We need the pin that couples a log grapple to a tractor's lower link; 600 a year.

Measure from the outer face of the grapple's cheek. Outside it sits the link's category 1 ball, 35 mm wide, for a pin of 21.79 to 22 mm; give it about 10 mm of room to tilt. Going inward, the pin passes the 6 mm cheek, a 64 mm gap and a 6 mm ear, both with 22.4 mm holes, then a loose spacer that ends 122 mm from the datum. Behind the spacer a standard 10 mm linch pin, whose head is 12 mm wide, must hold everything with about 1 mm of play.

The ball loads the pin crosswise with 8.3 kN, more when the tractor jolts. It lives in mud and rain, and the owner pulls it out by hand.

The ball decides the diameter: 21.9 mm after plating, inside the category 1 limits. Ball and tilting room take 46 mm outside the cheek, so the shank is 191 mm long: 46 + 122 mm to the spacer's end, 7 mm to the middle of the linch hole, and 16 mm beyond it.

The worst bending comes when the ball lies against the head and the play is used up. Its middle is then 29.5 mm from the cheek, and 8.3 kN × 29.5 mm over a section modulus of 1,031 mm³ gives about 240 MPa. C45, quenched and tempered, carries that with some reserve for jolts; mild steel would have none.

The pin is turned in one piece with a 32 mm head, 8 mm thick, which the ball can't pass. A 10.5 mm cross hole takes the linch pin. The tip tapers by 2 mm over 4 mm, to find its way through two plates and a ball. Zinc plating keeps it from rusting in.

CAD program (build123d, mm):

```python
"""Lower pin, from the underside of its head, with the shank toward -Z; the cheek's outer face lies at z = -46."""

import math
from build123d import *

LOWER_PIN_D = 21.9
LOWER_PIN_L = 191
LOWER_PIN_HEAD = 32
HITCH_HEAD_H, LINCH_HOLE_D, LINCH_END = 8, 10.5, 16  # for a 10 mm linch pin, DIN 11023
X = Vector(1, 0, 0)
Z = Vector(0, 0, 1)


def tan(angle):
    return math.tan(math.radians(angle))


def at(origin, z=Z, x=None):
    return Plane(origin, x_dir=x, z_dir=z).location


def turn(*profile, start=(0, 0, 0), way=Z, mode=Mode.ADD):
    """Revolves a half section (radius, height) about the axis from start."""
    with BuildSketch(Plane.XZ) as half:
        Polygon(*profile, align=None)
    revolve(at(start, way) * half.sketch, Axis(start, way), mode=mode)


def drill(start, way, d, depth, flat=False):
    """A drilled hole, with the drill's 140 degree point."""
    turn((0, 0), (d / 2, 0), (d / 2, depth), (0, depth + (0 if flat else d / 2 * tan(20))), start=start, way=way, mode=Mode.SUBTRACT)


d = LOWER_PIN_D
length = LOWER_PIN_L
head = LOWER_PIN_HEAD

r, h = d / 2, head / 2
with BuildPart() as pin:
    turn((0, -length), (r - 2, -length), (r, 4 - length), (r, 0), (h - 1, 0), (h, 1), (h, HITCH_HEAD_H - 1), (h - 1, HITCH_HEAD_H), (0, HITCH_HEAD_H))
    drill((r, 0, LINCH_END - length), -X, LINCH_HOLE_D, d)

result = pin.part
```
